Each satellite receiver on a drone sits on top of a thin mast, and needs a seat there.

- The receiver is a flat-bottomed disc, 61 mm across and 45 g, held by adhesive foam.
- The mast is a 6 mm tube. It ends under the receiver's centre and is bonded in; about 10 mm of its length is free for the joint.
- A 2.5 mm lead comes out of the receiver's underside, 12 mm from the centre, and must reach the outside of the mast.
- Knocks of 10 g happen in transport.
- Weight up here bends the mast, so keep it to a few grams.
- It stays outdoors in sun and dew.
- 450 a year are needed, all alike.

A full disc would be heavier and would block the lead, so the seat is a wheel. Its rim, 61 mm outside and 4 mm wide, supports the receiver's edge. Five spokes taper from 6 to 4 mm toward it, and the lead passes between two of them. Rim and spokes are 2.5 mm thick and the boss's wall is 2 to 2.4 mm, so the part fills and cools fairly evenly.

At 450 a year a simple mould pays, and glass-filled nylon is stiff enough for the 4.4 N that 45 g exert at 10 g. Under the centre a boss 10 mm long takes the mast. Its bore is 6.04 mm at the floor and opens to 6.24 mm near the mouth. That taper frees it from the mould's core, leaves room for the adhesive and still centres the mast. The bore is blind, so the mast stops at a fixed height.

The part in FreeCAD (millimetres):

```python
"""Puck holder. A five-spoked wheel under the GNSS puck."""

import FreeCAD as App
import Part
from FreeCAD import Vector

MAST_D = 6
PUCK_D = 61
HOLDER_T = 2.5

rim = Part.makeCylinder(PUCK_D / 2, HOLDER_T)
rim = rim.cut(Part.makeCylinder(PUCK_D / 2 - 4, HOLDER_T))

points = [(0, -3), (PUCK_D / 2 - 2, -2), (PUCK_D / 2 - 2, 2), (0, 3)]
outline = Part.makePolygon([Vector(x, y, 0) for x, y in points + points[:1]])
spoke = Part.Face(outline).extrude(Vector(0, 0, HOLDER_T))
spokes = [spoke.rotated(Vector(0, 0, 0), Vector(0, 0, 1), angle) for angle in range(0, 360, 72)]

hub = Part.makeCylinder(7, HOLDER_T)
socket = Part.makeCone(5.1, 5.4, 10, Vector(0, 0, -10))
holder = rim.multiFuse(spokes + [hub, socket]).removeSplitter()

bore = Part.makeCone(MAST_D / 2 + 0.12, MAST_D / 2 + 0.02, 9.6, Vector(0, 0, -9.6))
lead_in = Part.makeCone(MAST_D / 2 + 0.5, MAST_D / 2 + 0.12, 0.4, Vector(0, 0, -10))
holder = holder.cut(bore).cut(lead_in)

result = holder.removeSplitter()
Part.show(result)
```
